The underside of our spray drone's hub needs a splash shell, 200 a year. It carries only itself and small fittings. Datum: hub axis and arm-axis height; arms every 60° from +x. Millimetres.

- Arms: 30 tubes, in 33.8 rubber sleeves at the shell's wall. The shell goes on from below.
- Plate inside: 143 out at the arms, 137 between, 20 to 22 down.
- Six M3 pillars end 44 down, radius 90, midway between arms.
- Leg sockets: 24 wide at y ±62, passing the bottom between x ±79 and ±113.
- Cover's skirt: inside 149 out at the arms, from 2 down upward, on 3 mm sponge tape.
- Bottom holes: 30 at (-66, 0), 5 at (64, -16).
- Side holes: 6.5 at 210° and 330°, 10 down; 6 at 270°, 10.5 down; 5 on the 30° side, 32 toward the first arm, 12 down.

A shell 300 mm across at 200 a year doesn't pay for an injection mould, so it is vacuum-formed in ASA, which stands sun and rain. The wall is 2 mm.

Its upper band goes from 147.5 at the rim to 146 lower down. Those 3° let it off the tool, clear the plate by about 1 mm and leave some 2 mm for the squeezed tape. Below, it curves in to a flat bottom whose inside meets the pillars at 44 down.

The rim stands 4 mm above the arm axis. The 33 mm arm notches therefore narrow to 32 at their mouths: they pass the tubes, and the rubber sleeves fill them.

The leg slots are 40 x 27. That leaves 1.5 mm each side of a socket and covers its whole slanted reach as the shell is lifted on. Water drains there too. Slots are routed, and the round holes drilled in a jig.

CAD program (CadQuery, mm):

```python
"""Lower shell."""

from math import atan, cos, degrees, radians, sin
import cadquery as cq

ARM_ANGLES = [60 * k for k in range(6)]  # arm 1 points right, arms 5 and 6 forward
GAP_ANGLES = [a + 30 for a in ARM_ANGLES]
CLEAR = {2.5: 2.9, 3: 3.4, 4: 4.5, 5: 5.5, 6: 6.6}
TWELVE = 0.96  # the sides between the arms stand this much nearer the middle than those at the arms
SPACER_R = 90
SHELL_T, SEAM_Z, ARM_NOTCH_D = 2, 4, 33
SHELL_BAND = [(147.5, SEAM_Z), (146, -24)]
SHELL_BOWL = [SHELL_BAND[1], (144, -32), (137.5, -39.5), (127, -44), (112, -46)]
SHELL_SLOT = (96.5, 40, 27, 6)  # round each leg socket: middle, length, width, corner
LEAD_HOLE, LEAD_HOLE_D = (-66, 0), 30  # battery and pump leads leave the hub here
ANTENNA_ANGLES = (210, 330)
ANTENNA_Z = -10
SMA_D = 6.5
LAMP_Z = -10.5
LAMP_HOLE_D = 6
MAST_LEAD = (30, -12, -32)  # the puck's lead leaves beside arm 1: side, z, across
GROMMETS = {3: (5, 8, 1.5), 4: (6, 9, 1.5), 6: (10, 14, 2)}  # for a lead of this diameter: hole, flange, lip
METER_LEAD = (64, -16)
LEG_Y = 62


def polar(r, angle, centre=(0, 0)):
    return centre[0] + r * cos(radians(angle)), centre[1] + r * sin(radians(angle))


def holes(d, places, z0, z1):
    return cq.Workplane("XY", origin=(0, 0, min(z0, z1))).pushPoints(places).circle(d / 2).extrude(abs(z1 - z0))


def twelve_sided(apothem, z=0):
    """The hub's plan: a short side at each arm, a long one between them."""
    half = apothem * (TWELVE - cos(radians(30))) / sin(radians(30))
    points = [(*polar(side * half, a + 90, polar(apothem, a)), z) for a in ARM_ANGLES for side in (-1, 1)]
    outline = cq.Wire.makePolygon(points, close=True)
    return outline.fillet2D(apothem * 0.3, outline.Vertices())


SPACER_PLACES = [polar(SPACER_R, a) for a in GAP_ANGLES]
SHELL_SLOTS = [(side * SHELL_SLOT[0], y) for side in (1, -1) for y in (-LEG_Y, LEG_Y)]


def inset(rings, wall):
    """The same rings, a wall further in, square to the skin; the first keeps its height and the last lies a wall nearer the rim."""
    rise = 1 if rings[-1][1] > rings[0][1] else -1
    inner = [(rings[0][0] - wall, rings[0][1])]
    for (r0, z0), (r, z), (r1, z1) in zip(rings, rings[1:], rings[2:]):
        normal = cq.Vector(-abs(z1 - z0), rise * (r1 - r0), 0).normalized() * wall
        inner.append((r + normal.x, z + normal.y))
    return inner + [(rings[-1][0], rings[-1][1] - rise * wall)]


def shell_body(wall=0):
    band, bowl = [(r - wall, z) for r, z in SHELL_BAND], inset(SHELL_BOWL, wall) if wall else SHELL_BOWL
    upper = cq.Solid.makeLoft([twelve_sided(*ring) for ring in band], True)
    lower = cq.Solid.makeLoft([twelve_sided(*ring) for ring in bowl])
    return cq.Workplane(obj=upper).union(cq.Workplane(obj=lower))


def shell_side(angle, z, across=0):
    """A place on the lower shell's band, z pointing out of it and y up."""
    (r0, z0), (r1, z1) = SHELL_BAND
    share = TWELVE if angle % 60 else 1
    apothem = share * (r0 + (r1 - r0) * (z - z0) / (z1 - z0))
    lean = degrees(atan(share * (r0 - r1) / (z0 - z1)))
    return (
        cq.Location((0, 0, 0), (0, 0, 1), angle + 90)
        * cq.Location((across, -apothem, z))
        * cq.Location((0, 0, 0), (1, 0, 0), 90 + lean)
    )


MAST_PORT = shell_side(*MAST_LEAD[:2], across=MAST_LEAD[2])
SHELL_PORTS = [*[(shell_side(a, ANTENNA_Z), SMA_D) for a in ANTENNA_ANGLES], (shell_side(270, LAMP_Z), LAMP_HOLE_D), (MAST_PORT, GROMMETS[3][0])]

shell = shell_body().cut(shell_body(SHELL_T))
for a in ARM_ANGLES:
    side = cq.Plane(origin=(*polar(130, a), 0), xDir=(0, 0, 1), normal=(*polar(1, a), 0))
    shell = shell.cut(cq.Workplane(side).circle(ARM_NOTCH_D / 2).extrude(30))
shell = shell.cut(
    cq.Workplane("XY", origin=(0, 0, -56))
    .pushPoints(SHELL_SLOTS)
    .rect(*SHELL_SLOT[1:3])
    .extrude(30)
    .edges("|Z")
    .fillet(SHELL_SLOT[3])
)
shell = (
    shell.cut(holes(CLEAR[3], SPACER_PLACES, -50, -40))
    .cut(holes(LEAD_HOLE_D, [LEAD_HOLE], -50, -40))
    .cut(holes(GROMMETS[3][0], [METER_LEAD], -50, -40))
)
for place, d in SHELL_PORTS:
    port = cq.Workplane("XY").cylinder(10, d / 2).val().moved(place)
    shell = shell.cut(cq.Workplane(obj=port))

result = shell
```
